A 5 ml syringe serves as a water cylinder and must swing on a rod. Two of these plates hold it, one each side of its 14 mm barrel, 14.1 mm apart.

From the 2 mm pivot rod:
- The syringe's axis runs 17.5 mm to one side, so that rod and nozzle clear each other.
- The finger flange's middle is 66 mm along, and the barrel runs back from it toward the rod. The flange is 1.9 mm thick and 24 mm across. It is 17.2 mm high in the middle and 15.5 mm where it enters the plates, as each edge tapers 8° toward the tips.
- A cross-tie's tab, 5.5 x 2.5 mm, enters 5 mm from the rod toward the syringe, its length parallel to the axis.

The cylinder pushes with 20 N and pulls with 12 N, shared by the pair. Outside neighbours are 19.3 mm apart. The syringe may not be altered. 80,000 plates a year, in press-out sheets that hold each plate by three small bridges.

The flange is the only part of the syringe that can take thrust both ways, so it passes through a slot in the plate. At the plate's inner face the tapered flange is 15.5 mm high. A slot of that length lets it wedge home. The slot is 1.8 mm wide for 1.9 mm, so the plate stays on during assembly.

The offset pivot makes the plate L-shaped. A 15 mm strip follows the barrel, and an 11 mm lug drops to the rod. The offset bends the strip by 10 N x 17.5 mm, about 1.9 MPa. The inner corner has a 5 mm radius to spread that stress.

The head widens to 21.5 mm, leaving 3 mm of wood above and below the slot and 2.6 mm beyond it for the pull. Laser-cut 2.5 mm plywood fits between the neighbours with 0.1 mm a side. The tie's slot is 5.3 mm long, to grip.

The part in OpenSCAD (millimetres):

```openscad
// Cradle cheek. Holds the barrel's flange in its slot; the lug sets the rod beside the nozzle.

$fn = 96;

PLY = 2.5;  // basswood craft plywood; the slots are cut to the sheet's true thickness
GRIP = 0.2;  // a tab is this much longer than its slot
SYRINGE_GRIP = 0.1;  // the slot is this much narrower than the flange; the neighbours on the rod also keep the plates on
CORNER_R = 3;
NIB_R = 0.2;  // nibs: the stubs of the press-out sheet's bridges, on the outline at the points below
CHEEK_NIBS = [[-23, 25], [-57, 25], [-40, 10]];
ROD_D = 2;
PIVOT_HOLE = ROD_D + 0.3;  // running play
SMALL_TAB = 5.5;
FLANGE_T = 1.9;
HEAD_L = 7;
HEAD_W = 21.5;
STRIP_W = 15;
CHEEK_REACH = 66;
CHEEK_OFFSET = 17.5;
LUG_W = 11;
LUG_R = 5;
TIE_AT = 5;  // the tie between the lugs, from the rod toward the barrel
FLANGE_SLOT = 15.5;  // the flange's tapered wing seats in it

top = CHEEK_OFFSET + STRIP_W / 2;
under = CHEEK_OFFSET - STRIP_W / 2;
half = LUG_W / 2;

module strip_and_lug() {
    offset(r = CORNER_R) offset(delta = -CORNER_R)  // the outer corners
        offset(r = -LUG_R) offset(delta = LUG_R)  // the corner between lug and strip
            polygon([
                [-half, -half], [half, -half], [half, top],
                [-CHEEK_REACH, top], [-CHEEK_REACH, under], [-half, under]
            ]);
}

module head() {
    translate([-CHEEK_REACH, CHEEK_OFFSET])
        offset(r = CORNER_R)
            square([HEAD_L - 2 * CORNER_R, HEAD_W - 2 * CORNER_R], center = true);
}

module outline() {
    difference() {
        union() {
            strip_and_lug();
            head();
        }
        translate([-CHEEK_REACH, CHEEK_OFFSET])
            square([FLANGE_T - SYRINGE_GRIP, FLANGE_SLOT], center = true);
        translate([0, TIE_AT])  // the tie's slot
            square([SMALL_TAB - GRIP, PLY], center = true);
        circle(d = PIVOT_HOLE);
    }
    for (p = CHEEK_NIBS)
        translate(p) circle(NIB_R);
}

linear_extrude(height = PLY) outline();
```
